On a robot's turning column, eleven cables meet in a potted block. The block needs a support that holds it up beside the slewing motor, where the leads branch off.

Datum: midway between the two fixing screws, on the machined face they go into.
- Fixing: two M8 threads, 80 mm apart, in a level face.
- Block: 116 wide, 90 high, 50 deep, 0.55 kg. Its back is upright, parallel to the line of the screws and 30 mm from it. Its centre is 291 mm up. Two M6 threads in its back, 96 mm apart and level, take screws from behind.
- Cables tug at the block as the robot swings: allow 200 N square to its back.
- Fitters reach past it by hand.
- Splash and metal dust.
- Make 4,000 a year.

The block sits high above two screws and is pulled back and forth, so the support is a cantilever. One strip of 5 mm S235, laser-cut and bent once to an L, does it without welding.

The foot is 120 x 36 mm before the bend, with two 9 mm holes. The upright is as wide as the foot, which just covers the block's 116 mm, and its top is 350 mm up, above the block's edge. Its outer face lies 30 mm from the screw line.

With 200 N at the block's centre, the bend sees 200 x 286 / (120 x 5² / 6) = 114 MPa, about half of yield. The block then moves some 6 mm, which cables don't mind.

The inside bend radius equals the thickness. Edges are chamfered 0.4 mm for hands and so that the powder coat holds on them.

The part in CadQuery (millimetres):

```python
"""Junction bracket."""

import cadquery as cq

EDGE_BREAK = 0.4
CLEAR = {4: 4.5, 5: 5.5, 6: 6.6, 8: 9, 10: 11, 12: 13.5, 16: 17.5, 20: 24}

JUNCTION_RISE = 281
t = 5
width = 120
toe, bend = -16, 20
length = 340
tip = 4
JUNCTION_FACE = bend + 2 * t
hinge = 2 * t
top = hinge + length

# The bent sheet, seen from its side
piece = (
    cq.Workplane("YZ")
    .moveTo(toe, 0)
    .lineTo(bend, 0)
    .tangentArcPoint((JUNCTION_FACE, hinge), relative=False)
    .lineTo(JUNCTION_FACE, top)
    .lineTo(JUNCTION_FACE - t, top)
    .lineTo(JUNCTION_FACE - t, hinge)
    .tangentArcPoint((bend, t), relative=False)
    .lineTo(toe, t)
    .close()
    .extrude(width / 2, both=True)
    .edges("|Y and >Z")
    .fillet(tip)
)

# The rims of the toe and of both faces of the flap; the side rims run on round the bend
piece = (
    piece.edges()
    .filter(lambda e: e.BoundingBox().ylen < 1 and (e.Center().z > hinge + 1 or e.Center().y < toe + 1))
    .chamfer(EDGE_BREAK)
)

foot_holes = cq.Workplane("XY").pushPoints([(40, 0), (-40, 0)]).circle(CLEAR[8] / 2).extrude(t)
flap_holes = (
    cq.Workplane("XZ", origin=(0, JUNCTION_FACE, hinge + JUNCTION_RISE))
    .pushPoints([(48, 0), (-48, 0)])
    .circle(CLEAR[6] / 2)
    .extrude(t)
)

result = piece.cut(foot_holes).cut(flap_holes)
```
